Two equal grates lie side by side over a grill's fire and carry the food. They are lifted out for cleaning.

Datum: the front ledge's inner lip, at the height of the ledges' top.
- The rear ledge's lip is 405 mm behind it.
- From the front lip, the ledge runs 18 mm forward to an upright wall.
- At one rear corner a burner tube stands 12.5 mm behind the rear lip.
- The firebox is 711 mm wide inside, for both grates.
- Sloping flame covers reach up to 20 mm below the ledges' top.

Requirements:
- Store heat for searing.
- Carry 200 N on one grate, set down through a pan that covers eight bars or more.
- Gaps under 18 mm, so that sausages stay up.
- At most 4 kg each.
- Resist grease, flame and rain.
- 40,000 a year.

Searing asks for mass, so the grate is cast iron, sand cast with its flat cooking face at the parting and enamelled against rust.

Sixteen bars at 22.5 mm pitch are 7 mm wide, which leaves 15.5 mm gaps. They are 9 mm deep and taper to 5.4 mm, so the pattern draws and the iron fills. With 200 N at mid-span over eight bars, each takes 200 × 405 / 4 / 8 = 2,530 N·mm; on a modulus of 80 mm³ that is 32 MPa. One bar alone would see about 250, so three cross ribs tie them together.

The ribs are 14 mm deep. They drop 5 mm between the ledges and keep the grate from sliding off. The bars reach 16 mm onto the front ledge but only 10 mm onto the rear one, because of the burner tube.

At 351 x 431 mm it weighs 0.46 l × 7.2 = 3.3 kg.

Between the two grates the gap must stay under 18 mm too, so the ribs are 351 mm long and end 3.25 mm beyond the end bars. The grates have 711 - 2 × 351 = 9 mm of play sideways, and pushed apart they leave 9 + 2 × 3.25 = 15.5 mm between bars. Ribs that end only 1.5 mm beyond the bars would give 16 mm of play and leave 19 mm, 1 mm over the limit.

The part in FreeCAD (millimetres):

```python
"""Grate.

The origin is the middle of the cooking face, 199.5 mm behind the brief's datum
and 9 mm above it; +Y points to the rear. GRATE_Y gives the bars' ends from a
line 227 mm behind the datum.
"""

import math

import FreeCAD as App
import Part
from FreeCAD import Vector

GRATE_Y, GRATE_HIGH, GRATE_BARS, GRATE_PITCH = (-243, 188), 9, 16, 22.5
GRATE_LONG = GRATE_Y[1] - GRATE_Y[0]
GRATE_RIBS = (23 - GRATE_LONG / 2, 0, GRATE_LONG / 2 - 17)


def tapered_bar(size_x, size_y, high, radius=3, taper=5):
    """A bar with round corners, its top centred on the origin, narrowing downwards."""
    inset = high * math.tan(math.radians(taper))
    x, y = size_x / 2 - radius, size_y / 2 - radius  # the corners' axes

    top, bottom = y + radius, y + radius - inset
    profile = Part.makePolygon([
        Vector(-x, -top, 0),
        Vector(-x, top, 0),
        Vector(-x, bottom, -high),
        Vector(-x, -bottom, -high),
        Vector(-x, -top, 0),
    ])
    along_x = Part.Face(profile).extrude(Vector(2 * x, 0, 0))

    top, bottom = x + radius, x + radius - inset
    profile = Part.makePolygon([
        Vector(-top, -y, 0),
        Vector(top, -y, 0),
        Vector(bottom, -y, -high),
        Vector(-bottom, -y, -high),
        Vector(-top, -y, 0),
    ])
    along_y = Part.Face(profile).extrude(Vector(0, 2 * y, 0))

    corners = []
    for cx, cy, angle in ((x, y, 0), (-x, y, 90), (-x, -y, 180), (x, -y, 270)):
        base = Vector(cx, cy, -high)
        corner = Part.makeCone(radius - inset, radius, high, base, Vector(0, 0, 1), 90)
        corners.append(corner.rotated(base, Vector(0, 0, 1), angle))

    return along_x.multiFuse([along_y] + corners).removeSplitter()


bar = tapered_bar(7, GRATE_LONG, GRATE_HIGH)
bars = [
    bar.translated(Vector((i - (GRATE_BARS - 1) / 2) * GRATE_PITCH, 0, 0))
    for i in range(GRATE_BARS)
]

rib = tapered_bar(
    (GRATE_BARS - 1) * GRATE_PITCH + 13.5, 8, GRATE_HIGH + 5  # the ends limit the gap between two grates
)
ribs = [rib.translated(Vector(0, y, 0)) for y in GRATE_RIBS]

result = bars[0].multiFuse(bars[1:] + ribs).removeSplitter()
Part.show(result)
```
